- Closes the rear of a drone's fuselage and carries its 3.6 kg petrol engine. 60 a year.
- Datum: the crank axis, seen from behind.
- It lies against a nylon collar about 169 mm wide, which reaches 78 mm above the axis and 84 below, and ends flush with it.
- M5 screws into the collar: (±28, +61) and (±34, -54).
- The engine stands on four rubber mounts with M6 screws, 56.6 mm straight above, below, left and right of the axis. The screws come from the front.
- A 68 mm generator rotor turns on the axis and reaches through the plate.
- Cables and hoses pass in four grommets for 14 mm holes: (±22, +44) and (±37, -33).
- Loads: 110 N from the engine and propeller at 3 g, centred about 60 mm behind the plate, at most 290 N of forward thrust, and 10 N m of crank torque.
- Silencers at 350 °C stand behind a separate heat shield.

All the interfaces lie in one plane, so the piece is a flat plate. I cut it by laser from 3 mm 6061-T6. Holes and outline come from one program run, and there is no tool to pay for. Metal keeps the mounts' screws tight in the heat, where plastic or plywood would creep.

The outline follows the collar's taper on to the plate's rear face, up to 1 mm inside the collar's edge, so no edge stands proud in the airflow.

The central hole is 76 mm, which leaves 4 mm round the generator's rotor while the engine shakes on its rubber. The mount holes are 6.6 mm for M6, and the collar's are 5.5 mm for M5.

The tightest webs lie between the central hole and the upper grommets, 4.2 mm wide. They carry little: crank torque puts only 10/(4 × 0.0566) = 44 N on each mount, and 15 mm of plate remains between a mount's hole and the central one.

Bending asks more of the plate. Full thrust presses on each mount with 290/4 = 73 N, and the engine's overhang adds 110 × 60/113 = 58 N at the lower one. Even if a strip only 20 mm wide, like the mount, took these 131 N to the plate's edge 27 mm away, it would see 131 × 27/((20 - 6.6) × 3²/6) = 176 MPa across the mount's hole, about three quarters of the 240 MPa at which 6061-T6 yields.

Tumbling rounds the cut edges before anodising.

CAD program (CadQuery, mm):

```python
"""Firewall. x runs aft from the drone's nose, and the crank axis lies at y = 0, z = -44."""

import math
import cadquery as cq

SIDES = (1, -1)
FACES = (1, -1)
CLEAR = {2.2: 2.5, 2.5: 2.9, 2.9: 3.2, 3: 3.4, 4: 4.5, 5: 5.5, 6: 6.6}  # clearance holes, by screw
HATCH_END = 540
CHINE_RISE = 9.5
TOP_LEAN, HULL_LEAN = 0.25, 0.16  # slope of the sides at the chine
BODY = [  # x, half width, top, belly, fullness above and below
    (0, 3, -88, -93, 2, 2), (3, 8, -82, -98, 2, 2), (10, 15, -74, -104, 2, 2), (30, 29, -61, -116, 2.1, 2),
    (70, 51, -40, -134, 2.2, 2.1), (130, 76, -16, -155, 2.2, 2.3), (200, 95, 3, -171, 2.2, 2.6), (290, 111, 21, -180, 2.2, 2.9),
    (400, 122, 36, -180, 2.2, 3.2), (540, 128, 49, -176, 2.2, 3.3), (700, 130, 57, -169, 2.1, 3.3), (860, 126, 58, -162, 2.1, 3.3),
    (980, 116, 53, -151, 2.2, 3.1), (1060, 102, 45, -140, 2.2, 2.9), (1120, 85, 34, -128, 2.2, 2.7), (1135, 80, 30, -124, 2.2, 2.7)]
COLLAR_END = 1121
FIREWALL_T = 3
FIREWALL_SCREWS = [(34, -98), (28, 17)]
CRANK_Z = -44
MOUNT_R = 80 / math.sqrt(2)
GROMMETS, GROMMET_D = [(22, 0), (37, -77)], 14  # the upper pair lies between the silencers


def tan(angle):
    return math.tan(math.radians(angle))


FAR = 2500


def running(steps):
    """Running totals of the steps, from 0."""
    totals = [0]
    for step in steps:
        totals.append(totals[-1] + step)
    return totals


def bisect(values, x):
    """How many of the rising values lie at or below x."""
    return sum(v <= x for v in values)


def eased(rows, step):
    """Rows at even steps, on curves that pass through the given ones and never overshoot them."""
    steps = [math.hypot(b[0] - a[0], max(abs(v - u) for u, v in zip(a[1:], b[1:]))) for a, b in zip(rows, rows[1:])]
    rates = [[(v - u) / h for u, v in zip(a, b)] for a, b, h in zip(rows, rows[1:], steps)]
    slopes = [rates[0], *([2 * p * q / (p + q) if p * q > 0 else 0 for p, q in zip(a, b)] for a, b in zip(rates, rates[1:])), rates[-1]]
    run, count, out = running(steps), round(sum(steps) / step), []
    for i in range(count + 1):
        s = run[-1] * i / count
        k = min(bisect(run, s) - 1, len(steps) - 1)
        t, h = (s - run[k]) / steps[k], steps[k]
        out.append([(1 + 2 * t) * (1 - t) ** 2 * a + t * (1 - t) ** 2 * h * p + t * t * (3 - 2 * t) * b + t * t * (t - 1) * h * q
                    for a, b, p, q in zip(rows[k], rows[k + 1], slopes[k], slopes[k + 1])])
    return out


def arch(x, y0, y1, base, crown, n, lean, count=12):
    """Half a section at x, from y0 over the crown to y1. n: 2 an ellipse, 4 nearly square; its sides lean in from the base."""
    middle, half, fine = (y0 + y1) / 2, (y1 - y0) / 2, []
    lean = min(lean * abs(crown - base), 0.4 * half)
    for k in range(401):
        t = math.pi * k / 400
        r = math.sin(t) ** (2 / n) if 0 < k < 400 else 0
        fine.append(complex(middle - (half - lean * r) * math.copysign(abs(math.cos(t)) ** (2 / n), math.cos(t)), base + (crown - base) * r))
    run = running(abs(b - a) for a, b in zip(fine, fine[1:]))
    spots = [(bisect(run, s) - 1, s) for s in (run[-1] * k / count for k in range(1, count))]
    even = [fine[0], *(fine[i] + (fine[i + 1] - fine[i]) * (s - run[i]) / (run[i + 1] - run[i]) for i, s in spots), fine[-1]]
    return [cq.Vector(x, p.real, p.imag) for p in even]


def chine(x):
    """Height of the fuselage's widest line, which eases into the chord plane at the hatch's end."""
    return -25 * tan(CHINE_RISE) * math.log1p(math.exp((HATCH_END - x) / 25))


def body_grid(face):
    """The fuselage above (1) or below (-1) the chine; each starts a little beyond it."""
    past, lean = (0.6, TOP_LEAN) if face > 0 else (3.5, HULL_LEAN)
    rows = eased(BODY, 7)
    rows = [r for k, r in enumerate(rows) if k in (0, 1, 2, 4, 7, 11, 16, len(rows) - 1) or 16 < k < len(rows) - 4 and k % 7 == 1]
    return [arch(x, -w - lean * past, w + lean * past, chine(x) - face * past, top if face > 0 else belly, above if face > 0 else below, lean)
            for x, w, top, belly, above, below in rows]


def cut_across(grid, x):
    """The half section of a grid at x."""
    row = []
    for line in zip(*grid):
        i = min(bisect([p.x for p in line], x), len(line) - 2)
        near = line[i - 2:i + 2]
        row.append(sum((p * math.prod((x - q.x) / (p.x - q.x) for q in near if q is not p) for p in near), cq.Vector()))
    return row


def flat_section(grid, x, thick):
    """The largest half section, as (y, z), that a flat plate from x to x + thick can have."""
    front, rear = cut_across(grid, x), cut_across(grid, x + thick)
    middle, up = (front[0].y + front[-1].y) / 2, front[len(front) // 2].z - front[0].z
    return [(min(p.y, q.y, key=lambda y: abs(y - middle)), min(p.z, q.z, key=lambda z: z * up)) for p, q in zip(front, rear)]


RING_SCREWS = [(s * y, z) for y, z in FIREWALL_SCREWS for s in SIDES]
MOUNTS = [(0, MOUNT_R), (MOUNT_R, 0), (0, -MOUNT_R), (-MOUNT_R, 0)]


def half_plate(face, x, thick):
    """A plate across the fuselage, flush with the skin's outside, above (1) or below (-1) z = 0."""
    points = flat_section(body_grid(face), x, thick)
    return (
        cq.Workplane("YZ", origin=(x, 0, 0))
        .spline(points, parameters=list(range(len(points))))
        .close()
        .extrude(thick)
        .intersect(cq.Workplane("XY").box(FAR, FAR, FAR).translate((0, 0, face * FAR / 2)))
    )


def engine_plate(x, thick, mount_hole):
    upper, lower = (half_plate(face, x, thick) for face in FACES)
    plate = upper.union(lower)
    holes = (([(0, CRANK_Z)], 76), (RING_SCREWS, CLEAR[5]), ([(y, CRANK_Z + z) for y, z in MOUNTS], mount_hole),
             ([(s * y, z) for y, z in GROMMETS for s in SIDES], GROMMET_D))
    for places, d in holes:
        plate = plate.cut(cq.Workplane("YZ", origin=(x, 0, 0)).pushPoints(places).circle(d / 2).extrude(thick))
    return plate


result = engine_plate(COLLAR_END, FIREWALL_T, CLEAR[6])
```
